- One of two cheeks that carry a tilting rotor motor on a drone. This one is also turned by the tilt drive.
- Datum: the hinge axis. Angles: 0° toward the boom, 90° toward the motor.
- Hinge: an 8 mm shaft clamps the cheek against a bearing stack, whose end lies 25 mm from the middle.
- The motor's mounting face is 58 mm from the axis, with four M4 on a 30 mm circle. Each cheek takes two.
- The drive's coupler runs on the cheek's outer side, on an M5 shoulder screw 24 mm from the axis at 230°, with a thin nut behind.
- The fork between the cheeks reaches 32.5 mm toward the motor. The cheek swings from 10° back to 90° over.
- Loads: 72 N rotor thrust, shared; up to 1,220 N from the coupler, at 10° back.
- Needed each year: 20.

The cheek joins two faces at right angles, the motor's and the hinge's, so a bent angle is the natural shape. A U in one piece would fix the width at the bends. Two angles, 0.5 mm apart under the motor and with play in their 4.5 mm screw holes, can settle on the bearing stack.

I use 3 mm 5052, which bends to a 3 mm inside radius without cracking. The motor flange is 60 mm wide, and the cheek narrows to 44 mm at the hinge. The motor flange stays well clear of the fork as it swings.

The lever is part of the sheet, a lobe of 7 mm radius round the pin. Beside the pin's nut, where it is 17 mm wide, it sees about 40 MPa in its plane and some 125 from the coupler's 3.2 mm offset, against a yield near 190. That margin is thin, so the drive's peak load wants a proof test.

The shaft's hole is reamed after bending, so it is true to the motor's face, and the pin's hole is tapped M5.

The model, in build123d:

```python
"""Lever cheek. The origin is the middle of the motor's mounting face: X runs along the hinge, Y away from the boom, Z toward the hinge axis, which lies at z = 58."""

import math
from functools import cache
from build123d import *

LEFT, RIGHT = SIDES = (-1, 1)
CLEAR = {3: 3.4, 4: 4.5, 5: 5.5, 6: 6.6}
TILT_PIN = (6, 5, 6)
CRADLE_T, CRADLE_W, CRADLE_L, CRADLE_HUB, MOTOR_SEAT = 3, 50, 60, 20, 58
TILT_RANGE = (-10, 90)
STOP_R, STOP_ANGLE, STOP_SLOT = 17, 130, 7.8
LEVER = 24
LEVER_ANGLE = 230
SHAFT_D = 8
MOTOR_BOLTS = 30  # four M4 on this circle


def sin(a):
    return math.sin(math.radians(a))


def cos(a):
    return math.cos(math.radians(a))


def tan(a):
    return math.tan(math.radians(a))


def polar(r, a, about=(0, 0)):
    return about[0] + r * cos(a), about[1] + r * sin(a)


def seat(at, way=(0, 0, 1), x=None):
    """A place whose Z points along way."""
    return Location(Plane(at, x_dir=x, z_dir=way) if x else Plane(at, z_dir=way))


def rod(at, way, d, length):
    return Solid.make_cylinder(d / 2, length, Plane(at, z_dir=way))


def prism(face, z0, z1, plane=Plane.XY):
    return Solid.extrude(plane.offset(z0) * face, plane.z_dir * (z1 - z0))


def outline(*corners):
    """A face within corners (x, y) or (x, y, radius)."""
    points, runs, edges = [Vector(c[0], c[1]) for c in corners], [], []
    for k, (p, c) in enumerate(zip(points, corners)):
        a, b = (points[k - 1] - p).normalized(), (points[(k + 1) % len(points)] - p).normalized()
        r, half = c[2] if len(c) > 2 else 0, a.get_angle(b) / 2
        runs.append((p + a * (r / tan(half)), p + (a + b).normalized() * (r / sin(half) - r), p + b * (r / tan(half))) if r else (p,))
    for run, after in zip(runs, runs[1:] + runs[:1]):
        if len(run) > 1:
            edges.append(Edge.make_three_point_arc(*run))
        if (after[0] - run[-1]).length > 1e-4:
            edges.append(Edge.make_line(run[-1], after[0]))
    return Face(Wire(edges))


def panel(x0, x1, y0, y1, r=0):
    return outline((x0, y0, r), (x1, y0, r), (x1, y1, r), (x0, y1, r))


def lever(a, ra, b, rb):
    """The face round two circles."""
    way = math.degrees(math.atan2(b[1] - a[1], b[0] - a[0]))
    open_ = math.degrees(math.acos((ra - rb) / math.dist(a, b)))
    big, small = [polar(ra, way + t, a) for t in (open_, 180, -open_)], [polar(rb, way + t, b) for t in (-open_, 0, open_)]
    return Face(Wire([Edge.make_three_point_arc(*big), Edge.make_line(big[2], small[0]), Edge.make_three_point_arc(*small), Edge.make_line(small[2], big[0])]))


def k_factor(radius, t):
    return 0.38 if radius <= t else 0.43 if radius <= 3 * t else 0.5


def allowance(angle, radius, t):
    return math.radians(abs(angle)) * (radius + k_factor(radius, t) * t)


def bent(flat, t, bends):
    """A sheet folded up along bends (x of the bend line, angle, inside radius), one at most on each side of x = 0."""
    def beyond(x, side):
        return panel(*sorted((x, side * 3000)), -3000, 3000)

    flat, web, parts = flat.faces()[0], flat.faces()[0], []
    for x, angle, radius in bends:
        side, length = math.copysign(1, x), allowance(angle, radius, t)
        start = x - side * length / 2
        zone = (flat - beyond(start + side * length / 2, side) - beyond(start, -side)).bounding_box()
        axis = Axis((start, 0, t + radius), (0, -side, 0))
        parts.append(Solid.revolve(Plane.YZ.offset(start) * panel(zone.min.Y, zone.max.Y, 0, t), angle, axis))
        for flange in (flat - beyond(start + side * length, -side)).faces():
            parts.append(prism(Pos(-side * length, 0) * flange, 0, t).rotate(axis, angle))
        web = (web - beyond(start, side)).faces()[0]
    return prism(web, 0, t).fuse(*parts, tol=1e-4).clean()


def drill(places, d):
    """Round holes in the sketch at hand."""
    with Locations(*places):
        Circle(d / 2, mode=Mode.SUBTRACT)


def cut(*shapes):
    add(list(shapes), mode=Mode.SUBTRACT)


UP = (0, 0, 1)
MOTOR_HOLES = [polar(MOTOR_BOLTS / 2, a) for a in (45, 135, 225, 315)]
LEVER_AT = polar(LEVER, LEVER_ANGLE)
CHEEK_Z = CRADLE_W / 2 + CRADLE_T
CRADLE_START = CRADLE_W / 2 - CRADLE_T
CRADLE_BEND = allowance(90, CRADLE_T, CRADLE_T)
CRADLE_BENDS = {s: [(s * (CRADLE_START + CRADLE_BEND / 2), 90, CRADLE_T)] for s in SIDES}
CRADLE_SEAT = seat((0, MOTOR_SEAT, 0), (0, -1, 0), (0, 0, 1))  # the motor's face, from the hinge axis: X toward the boom, Y toward the motor
LEVER_SIDE, STOP_SIDE = SIDES  # the cradle is two angles that the motor's base joins


def cheek_flat(side):
    hinge = CRADLE_START + CRADLE_BEND + MOTOR_SEAT - 2 * CRADLE_T

    def on_cheek(x, y):
        return side * (hinge - y), -x

    half = [(side * 0.25, CRADLE_L / 2, 1), (side * (hinge - 42), CRADLE_L / 2, 20), (side * (hinge + CRADLE_HUB), CRADLE_HUB - 2, CRADLE_HUB - 5)]
    ends = [STOP_ANGLE - t + s for t, s in zip(TILT_RANGE, SIDES)]  # a degree short, as the slot is wider than the screw's head
    with BuildSketch() as flat:
        add(outline(*half, *[(c[0], -c[1], c[2]) for c in half[::-1]]))
        if side == LEVER_SIDE:
            add(lever(on_cheek(0, 0), 14, on_cheek(*LEVER_AT), 7))
        else:
            SlotArc(Edge.make_three_point_arc(*[on_cheek(*polar(STOP_R, a)) for a in (ends[0], sum(ends) / 2, ends[1])]), STOP_SLOT, mode=Mode.SUBTRACT)
        drill(MOTOR_HOLES, CLEAR[4])
        drill([(0, 0)], 14)
    return flat.sketch


@cache
def make_tilt_cheek(side):
    with BuildPart() as cheek:
        add(bent(cheek_flat(side), CRADLE_T, CRADLE_BENDS[side]))
        cut(*[CRADLE_SEAT.inverse() * hole for hole in (rod((0, 0, -CHEEK_Z), UP, SHAFT_D, 2 * CHEEK_Z), rod((*LEVER_AT, -CHEEK_Z), UP, TILT_PIN[1], CRADLE_T))])
    return cheek.part


result = make_tilt_cheek(LEVER_SIDE)
```
